The head gives a desk-crawling ant its face: an eye, a jaw and two feelers. It carries nothing but itself, while the body shakes at 7,500 rpm. Taking the middle of its socket at the plate's top as datum, the socket is 3.3 mm lengthwise, 3.1 mm across and 3 mm deep, open below. A circuit board lies 3.5 mm under the plate, and both end 6.25 mm ahead of the datum. The desk is 27 mm below the datum and comes 0.16 mm nearer for each millimetre forward. The head may reach 42 mm forward. A school must be able to replace it without glue. 3,000 a year in a bright colour, unpainted, and no moulds can be paid for.

Since the head bears no load, its outline can serve the looks. What limits it is the room above the desk and how thin a brittle strip may be. It is one piece of 3 mm red acrylic, cut by laser. Sheet sold as 3 mm can be several tenths out, and the socket is 3.1 mm across, so each sheet is gauged and is cut only if it lies within 0.1 mm of 3 mm.

A root 3.5 mm high is held between plate and board, with a 3.34 mm peg pushed into the socket. The root runs level to 6.7 mm, so the face begins 0.45 mm beyond the plate's edge.

The eye is an oval opening of 13.2 x 8 mm, tilted 35°. The jaw hangs to about 17 mm below the datum at 24.6 mm forward, where the desk is 23 mm down, so it clears by about 6 mm. Its tip is blunted to 0.2 mm.

Two separate feelers would be long, thin strips. Here two stalks 1.2 mm wide rise side by side and join into one blade that ends in two tips, 36.6 mm forward. The stalks brace each other where they are thinnest.

CAD program (OpenSCAD, mm):

```openscad
// Head, drawn flat: x runs forward and y up from the middle of its socket at the plate's top.

$fn = 96;
STEPS = 24; // facets of each arc and of each span of a spline

SHEET = 3; // red acrylic
GAP = 3.5; // plate to board: the height of the limbs' roots, which are the spacers
SOCKET_L = 3.3;
PUSH_FIT = 0.04; // the peg is so much longer than its socket; both are cut from one panel
PEG = SOCKET_L + PUSH_FIT;
PEG_H = 2.9; // ends just under the plate's top
PEG_LEAD = 0.3; // lead-in chamfer
TIP_R = 0.2; // the jaw's tip is blunted
ROOT_TOP = -SHEET;
ROOT_BOTTOM = -SHEET - GAP;
NECK = 6.7; // the head starts just beyond the plate and the board
CROWN = [9.6, -0.8];
BROW = [13.1, -0.7];
FOREHEAD = [17.7, -1.9];
FACE = [[20.1, -4.4], [22, -7.4], [23.1, -10.2]];
JAW_ROOT = [23.5, -12.1];
JAW_BULGE = [24.6, -14.5];
JAW_TIP = [24.6, -17.5];
JAW_HOLLOW = [23.5, -15.6];
CHIN = [22.1, -14.5];
CHEEK = [[19.2, -15], [15.3, -14.5], [11.8, -13], [8.9, -10.6], [7.2, -8.2]];
EYE = [14.4, -7];
EYE_A = 6.6;
EYE_B = 4;
EYE_TILT = -35;
FEELER_BACK = [[14.2, 0.9], [14.9, 3.6], [15.5, 6.7], [16.7, 8.9], [19.1, 9.5], [24.2, 7.7], [28.7, 5.5]]; // stalks 1.2 wide for the laser
FEELER_TIPS = [[34.6, 2.5], [35.3, 1.6], [35.3, 1], [36.3, 0.4], [36.6, -0.5], [35.6, -1.3]];
FEELER_FRONT = [[34, 0.3], [31.2, 2.4], [27.8, 4.2], [24.2, 5.3], [21.3, 5.5], [19.7, 4.7], [18.7, 2.6]];
FEELER_SLOT = [[15.8, 1.4], [16.3, 3.9], [16.9, 6.6], [17.8, 8], [19.5, 8.1], [20.6, 7.4], [19.7, 6.4], [18.4, 5.2], [17.4, 3], [16.6, 0.8]];

function unit(v) = v / norm(v);

// Centre of the circle through three points.
function centre(p, q, r) =
    let (u = q - p, v = r - p)
    p + [v.y * (u * u) - u.y * (v * v), u.x * (v * v) - v.x * (u * u)] / (2 * cross(u, v));

// Points of an arc about c, between its ends p and q.
function arc(c, p, q) =
    let (
        r = norm(p - c),
        a = atan2(p.y - c.y, p.x - c.x),
        b = atan2(q.y - c.y, q.x - c.x)
    )
    [for (k = [1 : STEPS - 1]) let (t = a + (b - a) * k / STEPS) c + r * [cos(t), sin(t)]];

// Length of the polyline p up to its point i.
function run(p, i) = i == 0 ? 0 : run(p, i - 1) + norm(p[i] - p[i - 1]);

// Slope at the first of four points, of the cubic through them.
function end_slope(p, t) =
    let (
        a = (p[1] - p[0]) / (t[1] - t[0]),
        b = (p[2] - p[1]) / (t[2] - t[1]),
        c = (p[3] - p[2]) / (t[3] - t[2]),
        ab = (b - a) / (t[2] - t[0]),
        bc = (c - b) / (t[3] - t[1]),
        abc = (bc - ab) / (t[3] - t[0])
    )
    a + (t[0] - t[1]) * (ab + (t[0] - t[2]) * abc);

// Slopes at a spline's points, for spans h with chord slopes d; g and last are the end slopes.
function slopes(h, d, last, g, c = 0, i = 1) =
    let (
        rest = i == len(h) ? [last] :
            let (w = 2 * (h[i - 1] + h[i]) - h[i] * c)
            slopes(h, d, last,
                   (3 * (h[i] * d[i - 1] + h[i - 1] * d[i]) - h[i] * g) / w,
                   h[i - 1] / w, i + 1)
    )
    concat([g - c * rest[0]], rest);

// Points of a cubic spline through these points, between its ends.
function spline(points, closed = false) =
    let (
        p = closed ? concat(points, [points[0]]) : points,
        n = len(p) - 1,
        t = [for (i = [0 : n]) run(p, i)],
        h = [for (i = [0 : n - 1]) t[i + 1] - t[i]],
        d = [for (i = [0 : n - 1]) (p[i + 1] - p[i]) / h[i]],
        first = end_slope([for (i = [0 : 3]) p[i]], [for (i = [0 : 3]) t[i]]),
        last = closed ? first
            : end_slope([for (i = [0 : 3]) p[n - i]], [for (i = [0 : 3]) t[n - i]]),
        m = slopes(h, d, last, first)
    )
    [for (i = [0 : n - 1], k = [(i == 0 ? 1 : 0) : STEPS - 1])
        let (s = k / STEPS, r = 1 - s)
        r * r * (1 + 2 * s) * p[i] + s * s * (3 - 2 * s) * p[i + 1]
            + h[i] * s * r * (r * m[i] - s * m[i + 1])];

// A limb's root, from its lower end round the peg to its upper end.
function root_points(lower_end, upper_end) =
    // it lies flat between plate and board, and is the peg's shoulder
    let (
        half = PEG / 2,
        tip = ROOT_TOP + PEG_H,
        crown = [[-half, tip - PEG_LEAD], [PEG_LEAD - half, tip], [half - PEG_LEAD, tip], [half, tip - PEG_LEAD]]
    )
    concat([[lower_end, ROOT_BOTTOM], [-half, ROOT_BOTTOM]], crown, [[half, ROOT_TOP], [upper_end, ROOT_TOP]]);

// The jaw from its root to the chin, with the blunted tip.
function jaw_points() =
    let (
        a = centre(JAW_ROOT, JAW_BULGE, JAW_TIP),
        b = centre(JAW_TIP, JAW_HOLLOW, CHIN),
        ra = norm(JAW_TIP - a) - TIP_R,
        rb = norm(JAW_TIP - b) + TIP_R,
        d = norm(b - a),
        u = unit(b - a),
        x = (ra * ra - rb * rb + d * d) / (2 * d),
        c = a + x * u + sqrt(ra * ra - x * x) * [-u.y, u.x], // centre of the tip's rounding
        front = c + TIP_R * unit(c - a),
        back = c + TIP_R * unit(b - c)
    )
    concat([JAW_ROOT], arc(a, JAW_ROOT, front),
           [front], arc(c, front, back),
           [back], arc(b, back, CHIN), [CHIN]);

nape = [NECK, ROOT_TOP];
throat = [NECK, ROOT_BOTTOM];

module outline() {
    polygon(concat(
        root_points(NECK, NECK),
        arc(centre(nape, CROWN, BROW), nape, BROW),
        [BROW],
        spline(concat([BROW], FEELER_BACK, [FEELER_TIPS[0]])),
        FEELER_TIPS,
        spline(concat([FEELER_TIPS[len(FEELER_TIPS) - 1]], FEELER_FRONT, [FOREHEAD])),
        [FOREHEAD],
        spline(concat([FOREHEAD], FACE, [JAW_ROOT])),
        jaw_points(),
        spline(concat([CHIN], CHEEK, [throat]))
    ));
}

module head() {
    linear_extrude(height = SHEET, center = true)
        difference() {
            outline();
            translate(EYE)
                rotate(EYE_TILT)
                    scale([EYE_A, EYE_B])
                        circle(r = 1);
            polygon(concat([FEELER_SLOT[0]], spline(FEELER_SLOT, closed = true)));
        }
}

head();
```
